- Upper half of a ceiling robot's base; the whole robot hangs from it. 120 a year.
- Datum: centre of its joint with the lower bowl, z up, angles from x.
- Frame: three M16 bolts with Ø20 × 4 mm deep sleeve seats, 186 mm out at 90°, 210° and 330°, faces at z 106.
- Bowl: rim radius 283, with bowed flats 252 out at 30°, 150° and 270°. M4 threads 274 out, at ±10°, ±20° and ±30° from each bolt's direction. Ø5 dowels 274 out at 195° and 345°, standing 8 high. Under the connector panel a ledge 146 wide and 3 thick, its top at z 0, reaches in to y −240.5.
- Connector panel: back at y −244.5, M3 screws at x ±62, z 4.5 and 59.5. Connectors behind it reach x ±58.5.
- M4 threads facing down at z 67 for wiring parts: (±45, −8) and (±38, −50).
- Load: 34 kg hanging, plus 110 N reversing in any direction up to 1,070 mm below the frame.
- Dry room, wiped.

The shape is a wide hollow dome with deep bosses, and 120 a year suits sand casting in A356 over one core, with machined faces.

Walls are 4 mm. The load enters at three points, so each Ø100 boss is hollow with a Ø32 core of metal round its thread, and 4 mm ribs under the crown tie the bosses to each other and to the wall. The M16 threads reach 34 mm deep, which leaves 30 mm under the sleeve seats, nearly two diameters, because they are cut in aluminium.

The rim screws lie under the sloping skin. Each gets a 10 mm wide flute from above, with its head seated 17.5 mm over the joint, so a straight key reaches it. One dowel hole is round and the other a short slot, which takes up the error in their spacing.

The panel sits in a recess on a 6 mm frame. The window behind it is milled in two steps, wide at mid-height for the connectors and narrower at top and bottom, which leaves metal for the four corner screws.

The recess's sloping ends set the frame's width. They run past a frame as wide as the bowl's 146 mm ledge, and just outside it they leave only 0.8 mm of wall at the joint, so a core that shifts by a millimetre lets the cutter through. The frame is therefore 158 mm wide, which keeps 4 mm. The bowl's designer is asked to widen the ledge from 146 to 158 mm as well, because just outside the shorter ledge the two castings meet on a strip only 0.8 mm wide.

The part in build123d (millimetres):

```python
"""Top shell."""

from functools import cache
from math import atan2, cos, degrees, radians, sin, sqrt, tan
from build123d import *

ARM_ANGLES = (330, 90, 210)
PITCH = {2.5: 0.45, 3: 0.5, 4: 0.7, 5: 0.8, 6: 1, 8: 1.25, 16: 2}
TAP_DRILL = {2.5: 2.05, 3: 2.5, 4: 3.3, 5: 4.2, 6: 5, 8: 6.8, 16: 14}
CLEARANCE = {2.5: 2.9, 3: 3.4, 4: 4.5, 5: 5.5, 6: 6.6, 8: 9}
DOWEL_HOLE = 10
DOWEL_SLIP = 5.03
DOWEL_SLOT = 6.5
DOWEL_SLOT_DEPTH = 9
LEAD_IN = 0.5
BELT_R = 283
FACET, FACET_BOW, FACET_DRAFT = 252, 1400, 2  # from the centre, radius in plan, degrees
WALL, RIB, DRAFT, ROOT = 4, 4, 1.5, 3
TOP_KNEE, TOP_KNEE_R = (270, 68), 20
TOP_CROWN, TOP_CROWN_R = (215, 83), 120
BOSS_R, BOSS_D, BOSS_TOP = 186, 100, 106
MOUNT_THREAD, MOUNT_DEPTH, MOUNT_CORE_D, MOUNT_CORE_L, BOSS_ROOF = 16, 34, 32, 50, 8
MOUNT_SLEEVE_D, MOUNT_SLEEVE_L = 20, 4  # seats for the frame's centring sleeves
TOP_RIB_Z, TOP_RIB_ANGLES = 62, (-55, 0, 55, 150, 210)
FLUTE_ANGLES, FLUTE_R, FLUTE_W, FLUTE_FLOOR = (-30, -20, -10, 10, 20, 30), 274, 10, 19
RIM_SCREW = 4
RIM_SEAT = 17.5
RIM_SPOT = 8
RIM_BOSS_D = 17
RIM_DOWEL_ANGLES = (ARM_ANGLES[0] + 15, ARM_ANGLES[2] - 15)
JUNCTION_Z, JUNCTION_BOSS_D, JUNCTION_THREAD = 67, 13, 10  # four bosses, spot-faced and left bare
PLUG_BRACKET_Y = 4
PLUG_BRACKET_HOLES = [(-45, 12), (45, 12)]
EARTH_BAR_Y = -50
EARTH_BAR_HOLES = [(-38, 0), (38, 0)]
PANEL_SEAT = 244.5
RECESS_FLOOR, RECESS_RAMP, RECESS_H, RECESS_CORNER = 69, 32, 64.5, 8.5
FRAME_W, FRAME_T = 158, 6  # wide enough to back the recess's sloping ends
WINDOW_STEPS = [(114, 4.5, 60), (124, 8, 56)]  # width, from, to: a land all round, and corners for the screws
WINDOW_CORED_W, WINDOW_END_R, WINDOW_END_OUT = 96, 16, 5.5  # its ends are arcs about a line in front of the seat
PANEL_SCREWS = [(x, z) for x in (-62, 62) for z in (4.5, 59.5)]
UP = (Align.CENTER, Align.CENTER, Align.MIN)
DOWN = (Align.CENTER, Align.CENTER, Align.MAX)


def polar(radius, angle):
    return radius * cos(radians(angle)), radius * sin(radians(angle))


def bore(diameter, depth, lead_in=0):
    """A hole down from each of the current locations."""
    Cylinder(diameter / 2, depth, align=DOWN, mode=Mode.SUBTRACT)
    if lead_in:
        Cone(diameter / 2, diameter / 2 + lead_in, lead_in, align=DOWN, mode=Mode.SUBTRACT)


def drill_depth(size, thread):
    return thread + 3 * PITCH[size]


def tapped(size, thread):
    """A blind thread down from each of the current locations, with the tap drill's run-out."""
    bore(size, thread)
    bore(TAP_DRILL[size], drill_depth(size, thread))


def rooted(width, height):
    """Half the section of a cast rib or boss that stands on y = 0: drafted, with a fillet at its root."""
    foot, sunk = width / 2 + height * tan(radians(DRAFT)), -0.1
    with BuildSketch() as half:
        Polygon((0, -1), (foot + ROOT + 1, -1), (foot + ROOT + 1, sunk), (foot, sunk), (width / 2, height), (0, height), align=None)
        fillet(half.vertices().sort_by_distance((foot, 0, 0))[0], ROOT)
    return half.face()


def cast_boss(diameter, height):
    with BuildPart() as boss:
        revolve(Plane.XZ * rooted(diameter, height), Axis.Z)
    return boss.part


def cast_rib(height, start, end):
    """A rib that stands on z = 0 and runs along x."""
    with BuildPart() as rib:
        with BuildSketch(Plane.YZ.offset(start)):
            add(rooted(RIB, height))
            mirror(about=Plane.YZ)
        extrude(amount=end - start)
    return rib.part


def dowel_slot(place, toward):
    """A short slot for a dowel, along the line to the feature that locates the piece."""
    with BuildSketch() as slot:
        with Locations(place):
            SlotOverall(DOWEL_SLOT, DOWEL_SLIP, rotation=degrees(atan2(toward[1] - place[1], toward[0] - place[0])))
    return slot.face()


def facing(point, way):
    """A location whose z points that way."""
    return Plane(origin=point, z_dir=way).location


RIM_SCREW_ANGLES = [arm + flute for arm in ARM_ANGLES for flute in FLUTE_ANGLES]
RIM_SCREWS = [polar(FLUTE_R, angle) for angle in RIM_SCREW_ANGLES]
RIM_DOWELS = [polar(FLUTE_R, angle) for angle in RIM_DOWEL_ANGLES]
MOUNTS = [polar(BOSS_R, arm) for arm in ARM_ANGLES]
JUNCTION_BOSSES = [(x, PLUG_BRACKET_Y - y) for x, y in PLUG_BRACKET_HOLES] + [(x, EARTH_BAR_Y) for x, _ in EARTH_BAR_HOLES]


def faceted(profile, inset, way):
    """A profile revolved about z and trimmed by the three bowed facets. way: 1 above the joint with the bowl, -1 below."""
    height = 120
    wide, narrow = FACET_BOW - inset, FACET_BOW - inset - height * tan(radians(FACET_DRAFT))
    with BuildPart() as body:
        revolve(profile, Axis.Z)
        for arm in ARM_ANGLES:
            with Locations(Rot(0, 0, arm) * Pos(FACET_BOW - FACET, 0, 0) * Rot(90 - 90 * way, 0, 0)):
                Cone(wide, narrow, height, align=UP, mode=Mode.INTERSECT)
    return body.part


@cache
def top_body(inset=0):
    """The skin of the top shell, or the room that lies this far inside it."""
    (knee_r, knee_z), (crown_r, crown_z) = TOP_KNEE, TOP_CROWN
    with BuildSketch(Plane.YZ) as profile:
        Polygon((0, 0), (BELT_R - inset, 0), (knee_r - 0.85 * inset, knee_z - 0.8 * inset), (crown_r - 0.13 * inset, crown_z - inset), (0, crown_z - inset), align=None)
        fillet(profile.vertices().sort_by(Axis.X)[-2], TOP_KNEE_R - inset)
        fillet(profile.vertices().group_by(Axis.Y)[-1].sort_by(Axis.X)[-1], TOP_CROWN_R - inset)
    return faceted(profile.sketch, inset, 1)


def panel_recess(stock=0):
    """The plan of the recess for the connector panel."""
    run = 20
    floor, out = stock - PANEL_SEAT - 2 * stock, -PANEL_SEAT - stock - run * tan(radians(RECESS_RAMP))
    with BuildSketch() as plan:
        Polygon((-RECESS_FLOOR, floor), (-RECESS_FLOOR - run, out), (RECESS_FLOOR + run, out), (RECESS_FLOOR, floor), align=None)
        fillet(plan.vertices().group_by(Axis.Y)[-1], RECESS_CORNER)
    return plan.sketch


@cache
def top_room(stock=0):
    """What the core leaves free in the top shell, with the panel's recess and window, less the machining stock."""
    crown, lean = TOP_CROWN[1], tan(radians(DRAFT))
    with BuildPart() as room:
        add(top_body(WALL))
        with Locations(*[(x, y, BOSS_TOP - MOUNT_CORE_L) for x, y in MOUNTS]):
            hollow = MOUNT_CORE_L - BOSS_ROOF
            Cone(BOSS_D / 2 - WALL, BOSS_D / 2 - WALL - hollow * lean, hollow, align=UP)
            Cone(MOUNT_CORE_D / 2, MOUNT_CORE_D / 2 + MOUNT_CORE_L * lean, MOUNT_CORE_L, align=UP, mode=Mode.SUBTRACT)
        ribs = [Pos(x, y, crown - WALL) * Rot(0, 0, arm + angle) for arm, (x, y) in zip(ARM_ANGLES, MOUNTS) for angle in TOP_RIB_ANGLES]  # to the wall and to the other bosses
        with Locations(*ribs):
            add(cast_rib(crown - WALL - TOP_RIB_Z, BOSS_D / 2 - WALL / 2, BOSS_R * cos(radians(30))), rotation=(180, 0, 0), mode=Mode.SUBTRACT)
            with Locations((MOUNT_CORE_D / 3, 0, TOP_RIB_Z + WALL - crown)):
                Box(BOSS_D / 2 - MOUNT_CORE_D / 3, RIB + 1, BOSS_TOP - TOP_RIB_Z, align=(Align.MIN, Align.CENTER, Align.MIN), mode=Mode.SUBTRACT)
        with Locations(*RIM_SCREWS, *RIM_DOWELS):
            Cone(RIM_BOSS_D / 2, RIM_BOSS_D / 2 + crown * lean, crown, align=UP, mode=Mode.SUBTRACT)
        with Locations(*[facing((x, y, crown - WALL), (0, 0, -1)) for x, y in JUNCTION_BOSSES]):
            add(cast_boss(JUNCTION_BOSS_D, crown - WALL - JUNCTION_Z + stock), mode=Mode.SUBTRACT)
        with BuildSketch():  # frame behind the panel
            with Locations((0, -PANEL_SEAT - FRAME_T)):
                Rectangle(FRAME_W, 4 * FRAME_T)
        extrude(amount=crown, taper=-DRAFT, mode=Mode.SUBTRACT)
        extrude(panel_recess(stock), RECESS_H - stock, dir=(0, 0, 1), taper=1 if stock else 0)
        _, sill, lintel = WINDOW_STEPS[0]
        with BuildSketch(Plane.XZ.offset(PANEL_SEAT - 2 * FRAME_T)):
            with Locations((0, sill + stock)):
                Trapezoid(WINDOW_CORED_W, lintel - sill - 2 * stock, 89, align=(Align.CENTER, Align.MIN))
        extrude(amount=2 * FRAME_T + WALL)
    return room.part


@cache
def top_skin():
    """The top shell's outside, with the mounting bosses and the flutes that lead to the rim screws."""
    boss_h = BOSS_TOP - TOP_KNEE[1] - WALL
    lean = boss_h * tan(radians(DRAFT)) / 2
    with BuildPart() as skin:
        add(top_body())
        with Locations(*[(x, y, BOSS_TOP) for x, y in MOUNTS]):
            Cone(BOSS_D / 2 + lean, BOSS_D / 2 - lean, boss_h, align=DOWN)
        with BuildSketch(Plane.XY.offset(FLUTE_FLOOR)):
            with PolarLocations(0, 3, ARM_ANGLES[0]):
                with Locations(*[Rot(0, 0, angle) * Pos(FLUTE_R + FLUTE_W / 2, 0) for angle in FLUTE_ANGLES]):
                    SlotCenterToCenter(FLUTE_W, FLUTE_W)
        extrude(amount=TOP_CROWN[1] - FLUTE_FLOOR, taper=-1, mode=Mode.SUBTRACT)
    return skin.part


def window_run(width):
    """How far from the middle lie the centres of the arcs that end a step of the window."""
    return width / 2 - sqrt(WINDOW_END_R**2 - WINDOW_END_OUT**2)


with BuildPart() as shell:
    add(top_skin())
    add(top_room(), mode=Mode.SUBTRACT)
    with Locations(*[(x, y, BOSS_TOP) for x, y in MOUNTS]):
        tapped(MOUNT_THREAD, MOUNT_DEPTH)
        bore(MOUNT_SLEEVE_D, MOUNT_SLEEVE_L, LEAD_IN)
        with Locations((0, 0, -MOUNT_SLEEVE_L)):
            bore(MOUNT_THREAD, PITCH[MOUNT_THREAD], LEAD_IN)
    with Locations(*[facing((x, y, JUNCTION_Z), (0, 0, -1)) for x, y in JUNCTION_BOSSES]):
        tapped(4, JUNCTION_THREAD)
    for width, start, end in WINDOW_STEPS:
        with BuildSketch(Plane.XY.offset(start)):
            with Locations((0, -PANEL_SEAT - WINDOW_END_OUT)):
                SlotCenterToCenter(2 * window_run(width), 2 * WINDOW_END_R)
        extrude(amount=end - start, mode=Mode.SUBTRACT)
    with Locations(*[(x, y, FLUTE_FLOOR + 1) for x, y in RIM_SCREWS]):
        bore(RIM_SPOT, FLUTE_FLOOR + 1 - RIM_SEAT)
        bore(CLEARANCE[RIM_SCREW], FLUTE_FLOOR + 1)
    with Locations(facing((*RIM_DOWELS[0], 0), (0, 0, -1))):
        bore(DOWEL_SLIP, DOWEL_HOLE, LEAD_IN)
    extrude(dowel_slot(*RIM_DOWELS[::-1]), DOWEL_SLOT_DEPTH, dir=(0, 0, 1), mode=Mode.SUBTRACT)
    with Locations(*[facing((x, -PANEL_SEAT, z), (0, -1, 0)) for x, z in PANEL_SCREWS]):
        bore(3, 2 * FRAME_T)

result = shell.part
```
